Here the starboard tail boom, the wing's centre section and the removable outer panel meet. The datum is the wing's leading edge on the centre line, underside; x to port, y aft, z up, in mm.

- Wing at x -235: chord 175, thickness 22.5. The panel rises 1.3° outward.
- Centre spars: 16 across at y 52, z 10, ending at x -234; 8 across at y 80, z 6, ending at -233.
- Panel: a 16 spar in line, from x -236; a 14 joiner, fixed in that spar, which slides into the main centre spar and carries the panel's lift; a 5 pin at y 80, z 8; a tab 10 wide and 3.5 thick under x -225, y 32, held by an M3 screw from below.
- Boom: 25 across, axis through (-235, 180, 11), rising 2° aft, 80 inside. An M3 screw from below, 16 from its end. Its end has a slot, 5.4 x 4.4, about 8 above its axis.
- Boom connector: body 10 x 5.2, clips into a 1.5 wall, must float 0.25.
- Leads: y 68 outward, y 93 inward. The outward ones end in a connector, 7.8 x 5.2, that must pass through.

Boom moment 1.3 N m at the bore's mouth, from 3 N at the tail. 40 a year.

Crossing bores at several angles inside a wing-shaped body suit powder printing, so this is one piece of PA12. It follows the wing's section between centre section and panel, and its outboard face leans with the panel's 1.3°.

The boom's bore is 25.5 mm, with all its play above the boom. The screw from below draws the tube down onto the bore's lower side, so it can't rattle. The tube bears only on that side, so the screw, 64 mm from the bore's mouth and 16 mm from its floor, must hold it against the 3 N at the tail: with about 20 N when the tail is pushed down and the tube pivots on the mouth, and with about 96 N when it is pushed up as hard and the tube pivots at the floor, where the moment is 1.3 + 3 x 0.08 = 1.54 N m. A tightened M3 screw clamps well above that, and a round fairing with 1 to 2 mm of wall carries these forces. It flares into the wing's top.

The bore's floor is 1.5 mm thick with an opening of 10.5 x 5.7 mm, which lets the connector float. Beside it stands a key, 5 x 3.5 mm and 10 mm high: the boom stops on it until its slot is turned to match, before the contacts meet.

A 19 mm sleeve reaches 17.8 mm inboard and gives the main spar nearly 800 mm² of glue. A lug above the panel's tab takes a heat-set M3 insert.

The model, in build123d:

```python
"""Starboard socket."""

import math
from functools import cache
from build123d import *

X, Y, Z = Vector(1, 0, 0), Vector(0, 1, 0), Vector(0, 0, 1)
SIDES = (1, -1)  # port, starboard
CUT = Mode.SUBTRACT
PRINT_PLAY = 0.4
HALF_SPAN, ROOT_CHORD, TIP_CHORD, ROOT_THICK, TIP_THICK = 900, 186, 144, 23.5, 19.5
EDGE_T = 1.5  # trailing edges
AILERON_CHORD = 36
HINGE_THICK = 10.5
BOOM_X = 235
DIHEDRAL = 1.3
SPAR_Y = 52
SPAR_Z = 10
SPAR_D = 16
SLEEVE_X = 217.2
SLEEVE_D = 19
REAR_SPAR_Y, REAR_SPAR_Z, REAR_SPAR_D = 80, 6, 8
TAIL_LEAD_Y = 93
LEAD_Z = 5
PLUG_SIZE = (7.8, 5.2, 9)
WING_PLUG_AT = (BOOM_X + 5.5, 68, 5)
SOCKET_PLAN = [(-5, 3), (36, 3), (98, 15.5), (190, 15.5)]  # y, half width
FAIRING_ROWS = [(38, 2.5, 19), (60, 6.6, 16.5), (80, 11, 12.3), (99, 14.3, 8.9), (118, 14.6, 8.9), (145, 14.6, 9.8), (170, 14.6, 10.6), (180, 14.2, 11)]  # y, radius, height
BLEND_ROWS = [(104, 11, -0.4, 1), (120, 15.5, 1, 3.5), (138, 18.5, 1.5, 6), (156, 20.5, 1.5, 8), (166, 20.5, 1.5, 8), (174, 18, 1.5, 6)]  # y, half width, and over the wing its lip and brow
ROOT_PIN = (80, 8, 5, 36)
LOCK_X, LOCK_Y, LOCK_W, LOCK_T, LOCK_LUG = 225, 32, 12, 3.5, 12
FLAT_FROM = 0.09
BOOM_D = 25
BOOM_PLAY = 0.5
BOOM_RISE = 2
COLLAR_Y = 180
COLLAR_Z = 11
BOOM_FREE = 410
BOOM_ENDS = (-BOOM_FREE - 80, 36)
BOOM_SCREW_IN = 16
BOOM_BOSS = 15.5
DOCK_SIZE = (10, 5.2, 6)
DOCK_WALL = 1.5
DOCK_FLOAT = 0.25
DOCK_ROOM = (15, 10.5)
DOCK_KEY, DOCK_KEY_Y = (5, 3.5, 10), -8  # it stops the boom short of the contacts until the slot in the boom's end is turned onto it
BOOM_SCREWS = (BOOM_ENDS[0] + BOOM_SCREW_IN, BOOM_ENDS[1] - BOOM_SCREW_IN)
TAIL = Pos(0, COLLAR_Y, COLLAR_Z) * Rot(BOOM_RISE, 0, 0) * Pos(0, BOOM_FREE, 0)
PANEL = {s: Pos(s * BOOM_X, 0, SPAR_Z) * Rot(0, -s * DIHEDRAL, 0) * Pos(-s * BOOM_X, 0, -SPAR_Z) for s in SIDES}
FITTING = {s: TAIL * Pos(s * BOOM_X, 0, 0) for s in SIDES}


def facing(at, way):
    """A place whose z points that way."""
    return Plane(Vector(at), z_dir=Vector(way)).location


def spot(place, *at):
    return (place * Pos(*at)).position


def heading(place, way):
    return spot(place, *way) - place.position


def rod(at, way, d, length, mode=Mode.ADD):
    with Locations(facing(at, way)):
        Cylinder(d / 2, length, align=(Align.CENTER, Align.CENTER, Align.MIN), mode=mode)


def bore(at, way, d, depth, lead=0):
    """A hole, with a lead-in chamfer if asked."""
    rod(at, way, d, depth, CUT)
    if lead:
        with Locations(facing(at, way)):
            Cone(d / 2 + lead, d / 2, lead, align=(Align.CENTER, Align.CENTER, Align.MIN), mode=CUT)


def oblong(xs, ys, radius=0, mode=Mode.ADD):
    with Locations((sum(xs) / 2, sum(ys) / 2)):
        size = abs(xs[1] - xs[0]), abs(ys[1] - ys[0])
        RectangleRounded(*size, radius, mode=mode) if radius else Rectangle(*size, mode=mode)


def outline(points, mode=Mode.ADD):
    """A polygon, whichever way round its corners are listed."""
    points = list(points)
    turn = sum(a[0] * b[1] - a[1] * b[0] for a, b in zip(points, points[1:] + points[:1]))
    Polygon(*(points if turn > 0 else points[::-1]), align=None, mode=mode)


def pocket(sketch, z0, z1, mode=CUT):
    extrude(sketch.moved(Pos(0, 0, z0)), z1 - z0, dir=Z, mode=mode)


def funnel(at, way, d):
    """A lead-in to a hole in a slanting face."""
    with Locations(facing(at, way)):
        Cone(d / 2 + 1, d / 2, 3, mode=CUT)


def chord(x):
    return ROOT_CHORD - (ROOT_CHORD - TIP_CHORD) * abs(x) / HALF_SPAN


def thick(x):
    return ROOT_THICK - (ROOT_THICK - TIP_THICK) * abs(x) / HALF_SPAN


def wedge_height(x, y):
    return EDGE_T + (chord(x) - y) * (HINGE_THICK - EDGE_T) / AILERON_CHORD


def curve(x, *points):
    return Edge.make_bezier(*((x, y, z) for y, z in points))


def upper_curves(x):
    """From the leading edge over the crest to the trailing edge."""
    c, t = chord(x), thick(x)
    hinge = c - AILERON_CHORD
    return [curve(x, (0, 0.3 * t), (0, 0.63 * t), (0.11 * c, t), (0.3 * c, t)),
            curve(x, (0.3 * c, t), (0.48 * c, t), (hinge - 24, wedge_height(x, hinge - 24)), (hinge, HINGE_THICK)),
            Edge.make_line((x, hinge, HINGE_THICK), (x, c, EDGE_T))]


def lower_curve(x):
    c, t = chord(x), thick(x)
    return curve(x, (0, 0.3 * t), (0, 0.1 * t), (FLAT_FROM / 3 * c, 0), (FLAT_FROM * c, 0))


def aerofoil(x):
    c = chord(x)
    return Wire([*upper_curves(x), Edge.make_line((x, c, EDGE_T), (x, c, 0)), Edge.make_line((x, c, 0), (x, FLAT_FROM * c, 0)), lower_curve(x).reversed()])


@cache
def wing_body(*stations):
    return Solid.make_loft([aerofoil(x) for x in stations], ruled=True)


@cache
def top_line(x):
    return [edge @ (k / 40) for edge in upper_curves(x)[:2] for k in range(41)]


def socket_side(side, shift=0.0):
    """The socket's inboard (-1) or outboard (1) face, in plan."""
    return [(BOOM_X + side * half + shift, y) for y, half in SOCKET_PLAN]


def socket_half(y):
    (y0, front), (y1, rear) = SOCKET_PLAN[1:3]
    return front + (rear - front) * (y - y0) / (y1 - y0)


def strip_between(inner, outer):
    with BuildSketch() as plan:
        outline(inner + outer[::-1])
    return plan.sketch


def straight(x):
    return [(x, SOCKET_PLAN[0][0]), (x, SOCKET_PLAN[-1][0])]


def lock_tab(grow):
    with BuildSketch() as plan:
        oblong((LOCK_X - 5.5 - grow, BOOM_X + 5), (LOCK_Y - LOCK_W / 2 + 1 - grow, LOCK_Y + LOCK_W / 2 - 1 + grow), 3)
    return plan.sketch


def wing_plug(side):
    """The mouth of a panel's plug, with z outward."""
    x, y, z = WING_PLUG_AT
    return Plane((side * x, y, z), x_dir=Y, z_dir=X * side).location


def boom_end(side, rear):
    """An end of a boom in its fitting's frame, with z along its inside and y toward its screw."""
    return Plane(Y * BOOM_ENDS[rear], x_dir=Z * side if rear else X, z_dir=-Y if rear else Y).location


def boom_seat(place, mouth, end, screw, side):
    """A boom's bore along y, with all its play away from the screw, and the screw's boss on that side.."""
    way = heading(place, Y * math.copysign(1, end - mouth))
    out = heading(place, side)
    rod(spot(place, 0, screw), out, 9, BOOM_BOSS)
    bore(spot(place, 0, mouth) - way * 0.6 - out * BOOM_PLAY / 2, way, BOOM_D + BOOM_PLAY, abs(end - mouth) + 0.6, lead=1)
    bore(spot(place, 0, screw), out, 3 + PRINT_PLAY, BOOM_BOSS)


def dock(place):
    """In the floor of a boom's bore: the cut-out for its receptacle, and the key.."""
    width, depth, height = DOCK_KEY
    with Locations(place):
        Box(*(size + 2 * DOCK_FLOAT for size in DOCK_SIZE[:2]), 4 * DOCK_WALL, mode=CUT)
    with Locations(place * Pos(0, DOCK_KEY_Y, 0)):
        key = Box(width, depth, height, align=(Align.CENTER, Align.CENTER, Align.MIN), mode=Mode.PRIVATE)
    add(key.chamfer(1.2, None, key.faces().sort_by(Axis(place.position, heading(place, Z)))[-1].edges()))


def socket_blend():
    """Flares the port socket's fairing into the wing; its lips lie just over the centre section and the panel."""
    sections, gap = [], 0.25
    for y, half, lip, brow in BLEND_ROWS:
        top = min(top_line(BOOM_X), key=lambda p: abs(p.Y - y))
        base = min(wedge_height(BOOM_X, y), top.Z) if y < chord(BOOM_X) - AILERON_CHORD else wedge_height(BOOM_X, y)
        _, r, high = min(FAIRING_ROWS, key=lambda row: abs(row[0] - y))
        waist = math.sqrt(r * r - (base + brow - high) ** 2) - 0.6
        right, left = (Edge.make_bezier(*((BOOM_X + s * x, y, base + z) for x, z in ((half, lip), (waist + 0.3 * (half - waist), lip + 0.15 * brow), (waist, brow)))) for s in SIDES)
        foot = Wire.make_polygon([left @ 0, *((BOOM_X + s * half, y, base - 1.2) for s in (-1, 1)), right @ 0], close=False)
        sections.append(Wire([*foot.edges(), right, Edge.make_line(right @ 1, left @ 1), left.reversed()]))
    with BuildPart() as part:
        add(Solid.make_loft(sections))
        for s, place in ((1, PANEL[1]), (-1, Location())):
            with BuildPart(mode=Mode.PRIVATE) as wing:
                add(wing_body(BOOM_X - 30, BOOM_X + 30).moved(Pos(0, 0, gap)))
                pocket(strip_between(socket_side(s, -s * gap), straight(BOOM_X + s * 28)), -1, 30, Mode.INTERSECT)
            add(wing.part.moved(place), mode=CUT)
    return part.part


def make_port_socket():
    y, z, d, _ = ROOT_PIN
    outward, floor = heading(PANEL[1], X), FITTING[1] * boom_end(1, False)
    with BuildPart() as part:
        add(wing_body(BOOM_X - 20, BOOM_X + 20))
        pocket(strip_between(socket_side(-1), straight(BOOM_X + 30)), -1, 30, Mode.INTERSECT)
        extrude(strip_between(socket_side(1), straight(BOOM_X + 40)).moved(PANEL[1]), 40, dir=heading(PANEL[1], Z), both=True, mode=CUT)
        add(Solid.make_loft([Wire.make_circle(r, Plane((BOOM_X, at, high), x_dir=-Z, z_dir=Y)) for at, r, high in FAIRING_ROWS]))
        add(socket_blend())
        with BuildSketch(Plane.XY.offset(LOCK_T)):  # lug for the panel's lock screw
            oblong((LOCK_X - 6, BOOM_X + 1), (LOCK_Y - LOCK_W / 2 - 1, LOCK_Y + LOCK_W / 2 + 1), 3)
        extrude(amount=LOCK_LUG - LOCK_T)
        extrude(lock_tab(0.3).moved(PANEL[1] * Pos(0, 0, LOCK_T)), 9, dir=heading(PANEL[1], -Z), mode=CUT)
        boom_seat(FITTING[1], -BOOM_FREE, BOOM_ENDS[0], BOOM_SCREWS[0], -Z)
        dock(floor)
        bore(spot(floor, 0, 0, -DOCK_WALL), heading(floor, -Z), *DOCK_ROOM)
        bore((BOOM_X + 2, TAIL_LEAD_Y, LEAD_Z + 1), -X, 10, 30)  # the tail's leads pass here
        with Locations(PANEL[1] * wing_plug(1)):  # and the panel's harness socket here
            Box(PLUG_SIZE[0] + 2.4, PLUG_SIZE[1] + 2.4, 60, mode=CUT)
        rod((SLEEVE_X, SPAR_Y, SPAR_Z), X, SLEEVE_D, BOOM_X - SLEEVE_X)
        bore((SLEEVE_X, SPAR_Y, SPAR_Z), X, SPAR_D + PRINT_PLAY, BOOM_X - 1 - SLEEVE_X, lead=0.5)
        bore(spot(PANEL[1], BOOM_X - 2, SPAR_Y, SPAR_Z), outward, SPAR_D + PRINT_PLAY + 0.2, 30)
        bore((BOOM_X - 2, REAR_SPAR_Y, REAR_SPAR_Z), -X, REAR_SPAR_D + PRINT_PLAY, 30)
        funnel((BOOM_X - socket_half(REAR_SPAR_Y), REAR_SPAR_Y, REAR_SPAR_Z), X, REAR_SPAR_D + PRINT_PLAY)
        bore(spot(PANEL[1], BOOM_X + 1, y, z), outward, d + PRINT_PLAY, 30)
        funnel(spot(PANEL[1], BOOM_X + socket_half(y), y, z), -outward, d + PRINT_PLAY)
        bore(spot(PANEL[1], LOCK_X, LOCK_Y, LOCK_T - 1), heading(PANEL[1], Z), 4, 7.5)  # heat-set insert
    return part.part


piece = make_port_socket()

with BuildPart() as part:
    mirror(piece, about=Plane.YZ)

result = part.part
```
